The underside of a robot's outer arm, where the lifting shaft comes out, needs a housing that covers the turning nut and stops the shaft if it is driven too high.

Depths are below a flat Ø114 seat, milled 4 mm into the arm's underside, on the shaft's axis.
- Nut bearing: fixed, Ø55.98, down to 20. It may locate the housing.
- Nut: turning, Ø45, down to 34.
- Shaft: Ø25, sliding and turning.
- On the shaft is a Ø46 collar with a Ø44 × 5 rubber bumper on top. With the shaft fully raised, the bumper's top is at 48. It must land 4 mm higher, when the collar's top reaches 49.
- Stop load: 1,080 N upward.
- The arm's floor can be drilled for screws from above, 44 from the axis.
- Show the shaft's zero angle on the arm's right side, where the flat on the shaft's end then faces.
- Visible and often knocked by boxes. 400 a year.

The nose is a hard stop as well as a cover. The bumper lands on a lip inside the nose, so I turn the part from 6061 instead of moulding a plastic shell. The lip is 7 mm thick and bored Ø28. On it, 1,080 N over the ring from Ø28 to Ø44 is 1.2 MPa. The force runs up the wall into the arm's underside, and doesn't pull on the screws.

Inside, from the top: a Ø56.06 pilot 22 deep centres the cone on the bearing; a Ø48 room clears the nut by 1.5 mm at its side and 3 mm below; then comes the lip, its underside 44 down. Under it a Ø47.5 recess takes in bumper and collar.

The outside flares from Ø57 to Ø113, which leaves metal round three blind M4 threads at radius 44. The screws come from inside the arm, so none show.

A drilled Ø3 dimple on the right marks zero. The outside is painted.

The model, in build123d:

```python
"""Nose cone. z is the height above the robot's mounting face: the seat in the arm's underside is at 333, and depths count down from there. The arm's right side is -y."""

import math
from build123d import *

OUTER_LENGTH = 450
LEAD_IN = 0.5
PITCH = {3: 0.5, 4: 0.7, 5: 0.8, 6: 1, 8: 1.25, 12: 1.75}
TAP_DRILL = {3: 2.5, 4: 3.3, 5: 4.2, 6: 5, 8: 6.8, 12: 10.2}
DRILL_POINT = 140
CONE_THREAD = 8
CONE_TOP_D, CONE_TOP, CONE_END_D, CONE_END, CONE_HOLE = 113, 333, 57, 282, 28
CONE_SHOULDER, CONE_WAIST = (51, 323), (31, 297)  # radius, height
CONE_SCREW_R = 44
CONE_RECESS_D, ROLL_MARK_D, ROLL_MARK_Z, ROLL_MARK_DEPTH = 47.5, 3, 293, 1  # the roll's zero mark stands over the shaft's flat
COLLAR_T = 12
COLLAR_Z = 268
BUMPER_T = 5
OVERTRAVEL = 4
NUT_BODY = 56
NUT_INNER = 45
SPLINE_NUT_L = 67
SPLINE_FACE = 366
CONE_STOP = COLLAR_Z + COLLAR_T + BUMPER_T + OVERTRAVEL  # the lip's underside, where the bumper lands


def polar(radius, count, start=0.0, centre=(0, 0)):
    return [(centre[0] + radius * math.cos(a), centre[1] + radius * math.sin(a)) for a in (math.radians(start + 360 * k / count) for k in range(count))]


def slope(angle):
    return math.tan(math.radians(angle))


SHAFT_AT = (OUTER_LENGTH, 0)
CONE_SCREWS = polar(CONE_SCREW_R, 3, 60, SHAFT_AT)


def drill_depth(size, depth):
    """How deep the tap drill's full diameter goes under a thread."""
    return depth + 3 * PITCH[size]


def hole_shape(d, depth, thread=0, thread_depth=0, point=DRILL_POINT):
    """A drilled hole from z = 0 downward, with its point and its thread."""
    mouth = [(thread / 2, 0), (thread / 2, -thread_depth), (d / 2, -thread_depth)] if thread else [(d / 2, 0)]
    with BuildSketch(Plane.XZ) as section:
        Polygon((0, 0), *mouth, (d / 2, -depth), (0, -depth - d / 2 / slope(point / 2)), align=None)
    return revolve(section.sketch, Axis.Z, mode=Mode.PRIVATE)


def facing(at, z, down=False):
    """Places on a level face; down is for a face that looks down."""
    return [Pos(x, y, z) * Rot(180 * down, 0, 0) for x, y in at]


def tapped(size, depth, places):
    """Blind tapped holes into the faces at these places."""
    shape = hole_shape(TAP_DRILL[size], drill_depth(size, depth), size, depth)
    add([place * shape for place in places], mode=Mode.SUBTRACT)


def cone_flare():
    """The nose cone's outside, from its top edge to its end face; radius and height."""
    top, end = CONE_TOP_D / 2, CONE_END_D / 2
    with BuildLine() as flare:
        Line((top, CONE_TOP), (top, CONE_TOP - 2))
        shoulder = TangentArc((top, CONE_TOP - 2), CONE_SHOULDER, tangent=(0, -1))
        TangentArc(CONE_SHOULDER, CONE_WAIST, tangent=shoulder % 1)
        Line(CONE_WAIST, (end, CONE_END + 2))
        RadiusArc((end, CONE_END + 2), (end - 2, CONE_END), 2.2)
    return flare.edges()


def cone_inside():
    pilot, room, hole = NUT_BODY / 2 + 0.03, NUT_INNER / 2 + 1.5, CONE_HOLE / 2
    floor = SPLINE_FACE - SPLINE_NUT_L - 3
    return [(pilot + LEAD_IN, CONE_TOP), (pilot, CONE_TOP - LEAD_IN), (pilot, floor + 15), (room, floor + 15), (room, floor), (hole, floor),
            (hole, CONE_STOP), (CONE_RECESS_D / 2, CONE_STOP), (CONE_RECESS_D / 2, CONE_END)]


def roll_mark():
    """On the cone's waist, z pointing out of it."""
    (r1, z1), r0, z0 = CONE_WAIST, CONE_END_D / 2, CONE_END + 2
    return Pos(0, -r0 - (r1 - r0) * (ROLL_MARK_Z - z0) / (z1 - z0), ROLL_MARK_Z) * Rot(90, 0, 0)


inside = cone_inside()
with BuildPart() as cone:
    with BuildSketch(Plane.XZ):
        with BuildLine():
            add(cone_flare())
            Polyline((CONE_TOP_D / 2, CONE_TOP), *inside, (CONE_END_D / 2 - 2, CONE_END))
        make_face()
    revolve(axis=Axis.Z)
    tapped(4, CONE_THREAD, facing([(x - OUTER_LENGTH, y) for x, y in CONE_SCREWS], CONE_TOP))
    add(roll_mark() * Pos(0, 0, 1) * hole_shape(ROLL_MARK_D, ROLL_MARK_DEPTH + 1, point=118), mode=Mode.SUBTRACT)

result = cone.part
```
